A linear axis needs its beam closed at both ends, and its carriage stopped there. One part should serve either end; 600 are needed a year.

Sizes are from the beam's base and centreline.
- The beam's end is 160 wide up to 80 high. Above that stand two ribs with steel rods, reaching 66 to either side and 107 high.
- Four M10 threads in the beam, 25 deep, at ±60, 20 and 60 high.
- On the inner face, a Ø25 buffer with an M6 screw, 106 high and 33 toward the far side of the beam at both ends.
- A Ø10 steel stop with an M6 screw, on the centreline, 112 high.
- Load: up to 1.6 kN outward on buffer or stop.
- Tooling passes overhead at 139.
- Screw heads mustn't stand proud.

At 600 a year with plain holes, milling from 6061-T6 plate needs no tooling of its own; anodising protects it.

The plate follows the beam, 160 mm wide up to 80 high. It then narrows to 138, which still covers the rods, and ends at 119, just above the buffer and 20 below the tooling.

It is 20 mm thick. Counterbores 12 deep sink the M10 heads and leave 8 mm under them. With 1.6 kN on the stop, 52 mm above the upper screws, the bending stress across that row is 1,600 × 52 / (124 × 20² / 6) = 10 MPa.

The buffer stands on the same side of the beam at both ends, so it changes sides on the plate when the plate is turned round. I therefore tap three M6 holes, at −33, 0 and +33. One buffer hole stays empty at each end, and one part serves both. The outer edges above the base are chamfered 3 mm.

CAD program (CadQuery, mm):

```python
"""End plate. Lies with its inner face on z = 0; y is up in the module."""

from math import radians, tan
import cadquery as cq

PITCH = {3: 0.5, 4: 0.7, 5: 0.8, 6: 1.0, 8: 1.25, 10: 1.5}
CLEARANCE = {3: 3.4, 4: 4.5, 5: 5.5, 6: 6.6, 8: 9.0, 10: 11.0}
TAP_DRILL = {3: 2.5, 4: 3.3, 5: 4.2, 6: 5.0, 8: 6.8, 10: 8.5}
BEAM_W = 160
BEAM_H = 80
SIDE_SLOT_Z = (20, 60)
PORT_Y = 60
PORT_THREAD = 10
PORTS = [(side * PORT_Y, z) for z in SIDE_SLOT_Z for side in (-1, 1)]
END_T, END_H, END_TOP_W, END_CHAMFER, END_STEP_R = 20, 119, 138, 3, 4.5
END_BORE_D, END_BORE_DEPTH = 18, 12
BUFFER_Y = 33
BUFFER_Z = 106
STOP_Z = 112
STOP_HOLES = [(-BUFFER_Y, BUFFER_Z), (0, STOP_Z), (BUFFER_Y, BUFFER_Z)]
STOP_THREAD_DEPTH = 13


def drill_depth(thread, depth):
    """Full-diameter depth of the core hole under a blind thread."""
    return depth + 1.5 * PITCH[thread] + 0.2


def blind_hole(d, depth, drill, drilled):
    """The room of a hole that goes up from z = 0, drilled deeper than it is reamed or tapped."""
    return (
        cq.Workplane("XZ")
        .polyline([(0, 0), (d / 2, 0), (d / 2, depth), (drill / 2, depth), (drill / 2, drilled), (0, drilled + drill / 2 / tan(radians(59)))])
        .close()
        .revolve(360, (0, 0), (0, 1))
    )


def tapped_hole(thread, depth):
    return blind_hole(thread, depth, TAP_DRILL[thread], drill_depth(thread, depth))


def end_plate_outline():
    """Counter-clockwise, as (across, up)."""
    side, top, c = BEAM_W / 2, END_TOP_W / 2, END_CHAMFER
    half = [(side, 0), (side, BEAM_H - c), (side - c, BEAM_H), (top, BEAM_H), (top, END_H - c), (top - c, END_H)]
    return half + [(-x, y) for x, y in half[::-1]]


step_corners = cq.selectors.BoxSelector(
    (-END_TOP_W / 2 - 1, BEAM_H - 1, -1), (END_TOP_W / 2 + 1, BEAM_H + 1, END_T + 1)
)

plate = (
    cq.Workplane("XY")
    .polyline(end_plate_outline())
    .close()
    .extrude(END_T)
    .edges("|Z")
    .edges(step_corners)
    .fillet(END_STEP_R)
    .faces(">Z")
    .edges("not <Y")
    .chamfer(END_CHAMFER)
    .faces(">Z")
    .workplane(origin=(0, 0, END_T))
    .pushPoints(PORTS)
    .cboreHole(CLEARANCE[PORT_THREAD], END_BORE_D, END_BORE_DEPTH)
)
for x, y in STOP_HOLES:
    plate = plate.cut(tapped_hole(6, STOP_THREAD_DEPTH).translate((x, y, 0)))

result = plate
```
